You're designing the pressure tube of a hydraulic cylinder. The piston and its seals are for a 38.1 mm bore, with 254 mm of travel. Working pressure is 78 bar, and a parked load can raise it to 100.

The tube stands between two sockets, both 47 mm in diameter. Taking the floor of the rear one as zero, that socket is 71 mm deep; the front one's floor is at 301 mm and it is 12 mm deep. Long screws draw the sockets together on the tube with about 72 kN. Both ends must seal with O-rings, 2 mm thick. The outside lies in oil, and the near side of a feed pipe is 29.7 mm from the axis. 300 a year.

Clamping loads this tube harder than the oil does. At 100 bar, the hoop stress in a 4.95 mm wall is 10 x 38.1 / (2 x 4.95) = 38 MPa. The 72 kN squeeze matters most at the O-ring grooves, where the floor is 43.8 mm across and only 367 mm² is left: 196 MPa. S355 takes that with a factor of 1.8.

The length is 301 mm, floor to floor, so the screws clamp the barrel itself. It is turned, and the bore is honed to 38.1 mm for the piston's seals.

Both ends are turned to 46.94 mm, a sliding fit in the sockets; the rear seat is 73 mm long, just longer than its socket. Between them the outside stays at 48 mm, 5.7 mm clear of the feed pipe. Each groove leaves 1.6 mm for a 2 mm ring, a 20% squeeze. A 1 mm chamfer at each end of the bore leads the piston seal in.

CAD program (FreeCAD, mm):

```python
"""Barrel."""

import math
import FreeCAD as App
import Part
from FreeCAD import Vector


def stepped(start, *steps, edge=0.5, inside=False):
    """Corners (d, z) of a run of diameters, each given as (d, end); the corners that stand out are chamfered."""
    way, corners = (1 if inside else -1), []
    for k, (d, end) in enumerate(steps):
        drops = [way * (steps[n][0] - d) / 2 if 0 <= n < len(steps) else edge for n in (k - 1, k + 1)]
        first, last = (max(drop, 0) if drop < 1.3 * edge else edge for drop in drops)  # a low step is all chamfer
        for corner in ((d + 2 * way * first, start), (d, start + first), (d, end - last), (d + 2 * way * last, end)):
            if not corners or math.dist(corner, corners[-1]) > 1e-6:
                corners.append(corner)
        start = end
    return corners


def section(outside, bore):
    """Half the section of a round piece, to revolve about z."""
    points = [Vector(d / 2, 0, z) for d, z in outside + bore[::-1]]
    return Part.Face(Part.makePolygon(points + points[:1]))


def revolved(face):
    return face.revolve(Vector(0, 0, 0), Vector(0, 0, 1), 360)


def grooves(rings, outer):
    return [revolved(section([(outer + 2, start), (outer + 2, start + width)], [(d, start), (d, start + width)])) for d, start, width in rings]


STROKE = 254
CYLINDER_X = 45
FIT = 0.06
SPIGOT_L = 12
FRONT_FACE_X = CYLINDER_X + SPIGOT_L
BARREL_X = -14
BARREL_SEAT = 47
BORE = 38.1
PISTON_L = 26
STOP_TUBE_L = 25
GLAND_X = BARREL_X + PISTON_L + STOP_TUBE_L + STROKE
BARREL_OD, RING_W, BARREL_RING_Z = 48, 2.7, 3.5
OIL_RECESS_X, HEAD_SHOULDER = GLAND_X + 3, 7  # the long screws clamp the barrel against the front socket's floor, a shoulder 7 thick with an oil recess in front of it
BARREL_L = OIL_RECESS_X - HEAD_SHOULDER - BARREL_X
BARREL_OUTSIDE = stepped(0, (BARREL_SEAT - FIT, FRONT_FACE_X - BARREL_X + 2), (BARREL_OD, BARREL_L - 14), (BARREL_SEAT - FIT, BARREL_L))
BARREL_BORE = stepped(0, (BORE, BARREL_L), edge=1, inside=True)
BARREL_GROOVES = [(BARREL_SEAT - 3.2, z, RING_W) for z in (BARREL_RING_Z, BARREL_L - BARREL_RING_Z - RING_W)]  # (d, start, width); d is the floor's diameter

barrel = revolved(section(BARREL_OUTSIDE, BARREL_BORE))
for groove in grooves(BARREL_GROOVES, BARREL_OD):
    barrel = barrel.cut(groove)

result = barrel
Part.show(result)
```
